A ball screw is held lengthwise by one bearing support, and this is its body. It passes 2,150 N either way into the slide's base. Datum: the screw's axis, with y = 0 at the bearing pair's motor-side face, positive away from the motor.

- Bearings: two, 32 mm outside, together y = 0 to 18.
- Behind them: a 0.5 mm shim, then a retainer with a 32 mm spigot 2.5 long. Its four M4 screws are at x = ±32, 20 above and 16 below the axis.
- In front: a lip seal 20 x 26 x 4, running on a 20 mm collar. A lock nut turns beyond y = -14.
- Base: flat seat 31 below the axis, in a pocket 81 wide. M6 threads at x = ±22.5, y = 0.5 and 14.5; 4 mm dowels at x = ±22.5, y = 7.5, standing 6 proud.
- 600 a year.

The stack sets the length. Bearings, shim and spigot need a 32 mm bore 21 deep; the seal's seat adds 4.5 and a front lip 1.5, which makes 27 mm. The step from 32 to 26 is the shoulder for the outer rings.

Four long M6 screws run straight down beside the bearings, with 3.2 mm of wall to the bore. Thrust acts 31 mm above the seat and tries to tip the housing over its foot. If the farther pair held it alone, each screw would carry 2,150 × 31 / (2 × 20.5) = 1.6 kN, well within a tightened M6.

The part is milled from 6061-T6 plate. Bores and sole are cut in one set-up, because the 31 mm centre height can't be adjusted later. The dowels enter a reamed hole and a slot, so an error in their pitch doesn't jam them. The lowest 10 mm narrow to a foot 64 wide.

The model, in FreeCAD:

```python
"""Bearing housing. Its origin lies on the screw's axis, in the housing's face toward the motor: the brief's y = -6."""

import math
import FreeCAD as App
import Part
from FreeCAD import Vector

AXIS_Z = 53  # the screw's axis above the base's underside
LEAD_IN = 0.5  # chamfer at bores, collars and shaft ends
EDGE = 0.3  # chamfer at tapped and reamed holes and at small bores
DRILL_POINT = 118
PITCH = {2.5: 0.45, 3: 0.5, 4: 0.7, 5: 0.8, 6: 1, 8: 1.25}
TAP_DRILL = {3: 2.5, 4: 3.3, 5: 4.2, 6: 5, 8: 6.8}
CLEARANCE = {2.5: 2.7, 3: 3.4, 4: 4.5, 6: 6.6, 8: 9}
RUN_OUT = 4  # pitches of drilled hole under a blind thread
DOWEL_SLIP_D, DOWEL_SLIP_DEPTH = 4.02, 7
DOWEL_SLOT = 1  # between the slot's centres: it takes up the error in the pair's pitch
DOWEL_DRILL, REAM_ROOM = 3.8, 0.5  # drilled hole under a reamed one
RIB_X = 22.5
POCKET_Z = 22
HOUSING_L = 27
HOUSING_W = 76
HOUSING_TOP, HOUSING_BEVEL = 24, 2  # above the axis
HOUSING_FOOT_W, HOUSING_FOOT_H = 64, 10
HOUSING_M = 6
HOUSING_SCREW_PITCH = 14
HOUSING_SINK_D, HOUSING_SINK_DEPTH = 10.5, 10
BEARING_D, BEARING_W = 32, 9  # two 7002: 15 x 32 x 9, seat H7
SEAL_D = 26
SEAL_SEAT_DEPTH = 4.5
COLLAR_WAY_D = 22
RETAINER_H = 44
SPIGOT_L = 2.5
SHIM_T = 0.5
RETAINER_M = 4
RETAINER_TAP_DEPTH = 10
RETAINER_SCREWS = (64, 36)  # across, high
HOUSING_DROP = AXIS_Z - POCKET_Z
BEARING_DEPTH = SPIGOT_L + SHIM_T + 2 * BEARING_W
RETAINER_MID = HOUSING_TOP - RETAINER_H / 2
SIDES = (-1, 1)


def row_of(middle, pitch, count):
    return [middle + pitch * (k - (count - 1) / 2) for k in range(count)]


HOUSING_SCREWS = [(s * RIB_X, y) for s in SIDES for y in row_of(HOUSING_L / 2, HOUSING_SCREW_PITCH, 2)]
HOUSING_DOWELS = [(s * RIB_X, HOUSING_L / 2) for s in SIDES]
RETAINER_HOLES = [(s * RETAINER_SCREWS[0] / 2, z) for s in SIDES for z in row_of(RETAINER_MID, RETAINER_SCREWS[1], 2)]
ALONG_Y = App.Rotation(Vector(1, 0, 0), -90)  # turns a piece's z to +y
AGAINST_Y = App.Rotation(Vector(1, 0, 0), 90)  # turns a piece's z to -y
DOWNWARD = App.Rotation(Vector(1, 0, 0), 180)


def placed(shape, position, rotation):
    return shape.transformed(App.Placement(position, rotation).toMatrix())


def both_halves(half):
    """A closed outline from its right half, which runs upward."""
    return [*half, *[(-x, z) for x, z in reversed(half)]]


def face_of(corners):
    """The face in the XZ plane that an outline of (x, z) bounds."""
    points = [Vector(x, 0, z) for x, z in corners]
    return Part.Face(Part.makePolygon(points + points[:1]))


def turned(*corners):
    """The solid that an outline of (radius, z) gives about z."""
    return face_of(corners).revolve(Vector(0, 0, 0), Vector(0, 0, 1), 360)


def point_of(d):
    """Length of a twist drill's point."""
    return d / 2 / math.tan(math.radians(DRILL_POINT / 2))


def bore(d, depth, lead_in=LEAD_IN):
    """A flat-bottomed hole with a chamfered mouth, from z = 0 down."""
    return turned((0, 0), (d / 2 + lead_in, 0), (d / 2, -lead_in), (d / 2, -depth), (0, -depth))


def drilled(d, depth):
    """A blind hole with its drill point, from z = 0 down."""
    return turned((0, 0), (d / 2, 0), (d / 2, -depth), (0, -depth - point_of(d)))


def tapped(m, depth):
    """A blind thread with its run-out and drill point, from z = 0 down."""
    core, floor = TAP_DRILL[m], depth + RUN_OUT * PITCH[m]
    return turned((0, 0), (m / 2 + EDGE, 0), (m / 2, -EDGE), (m / 2, -depth), (core / 2, -depth), (core / 2, -floor), (0, -floor - point_of(core)))


def reamed(d, depth):
    """A blind dowel hole with the drilled hole under it, from z = 0 down."""
    core, floor = DOWEL_DRILL, depth + REAM_ROOM
    return turned((0, 0), (d / 2 + EDGE, 0), (d / 2, -EDGE), (d / 2, -depth), (core / 2, -depth), (core / 2, -floor), (0, -floor - point_of(core)))


def slot_outline(d, z):
    """A slot's wire along x, at height z."""
    c, r = DOWEL_SLOT / 2, d / 2
    return Part.Wire([
        Part.LineSegment(Vector(-c, -r, z), Vector(c, -r, z)).toShape(),
        Part.Arc(Vector(c, -r, z), Vector(c + r, 0, z), Vector(c, r, z)).toShape(),
        Part.LineSegment(Vector(c, r, z), Vector(-c, r, z)).toShape(),
        Part.Arc(Vector(-c, r, z), Vector(-c - r, 0, z), Vector(-c, -r, z)).toShape(),
    ])


def slotted(d, depth):
    """A blind dowel slot along x, milled out from the drilled hole under it, from z = 0 down."""
    slot = Part.Face(slot_outline(d, -EDGE)).extrude(Vector(0, 0, EDGE - depth))
    mouth = Part.makeLoft([slot_outline(d + 2 * EDGE, 0), slot_outline(d, -EDGE)], True, True)
    return slot.fuse(mouth).fuse(drilled(DOWEL_DRILL, depth + REAM_ROOM)).removeSplitter()


def dowel_seats():
    """What takes a pair of dowels: a hole for the first, a slot for the second."""
    return reamed(DOWEL_SLIP_D, DOWEL_SLIP_DEPTH), slotted(DOWEL_SLIP_D, DOWEL_SLIP_DEPTH)


def housing_outline():
    side, step = HOUSING_W / 2, HOUSING_FOOT_H - HOUSING_DROP
    return face_of(both_halves([(HOUSING_FOOT_W / 2, -HOUSING_DROP), (HOUSING_FOOT_W / 2, step), (side, step), (side, HOUSING_TOP - HOUSING_BEVEL),
                                (side - HOUSING_BEVEL, HOUSING_TOP)]))


housing = housing_outline().extrude(Vector(0, HOUSING_L, 0))
cutters = [
    placed(bore(BEARING_D, BEARING_DEPTH), Vector(0, HOUSING_L, 0), ALONG_Y),
    placed(bore(SEAL_D, SEAL_SEAT_DEPTH, EDGE), Vector(0, HOUSING_L - BEARING_DEPTH, 0), ALONG_Y),
]
for x, z in RETAINER_HOLES:
    cutters.append(placed(tapped(RETAINER_M, RETAINER_TAP_DEPTH), Vector(x, HOUSING_L, z), ALONG_Y))
cutters.append(placed(bore(COLLAR_WAY_D, HOUSING_L, EDGE), Vector(0, 0, 0), AGAINST_Y))
for x, y in HOUSING_SCREWS:
    cutters.append(Part.makeCylinder(CLEARANCE[HOUSING_M] / 2, HOUSING_DROP + HOUSING_TOP, Vector(x, y, -HOUSING_DROP)))
    cutters.append(Part.makeCylinder(HOUSING_SINK_D / 2, HOUSING_SINK_DEPTH, Vector(x, y, HOUSING_TOP - HOUSING_SINK_DEPTH)))
for (x, y), seat in zip(HOUSING_DOWELS, dowel_seats()):
    cutters.append(placed(seat, Vector(x, y, -HOUSING_DROP), DOWNWARD))

for cutter in cutters:
    housing = housing.cut(cutter)

result = housing.removeSplitter()
Part.show(result)
```
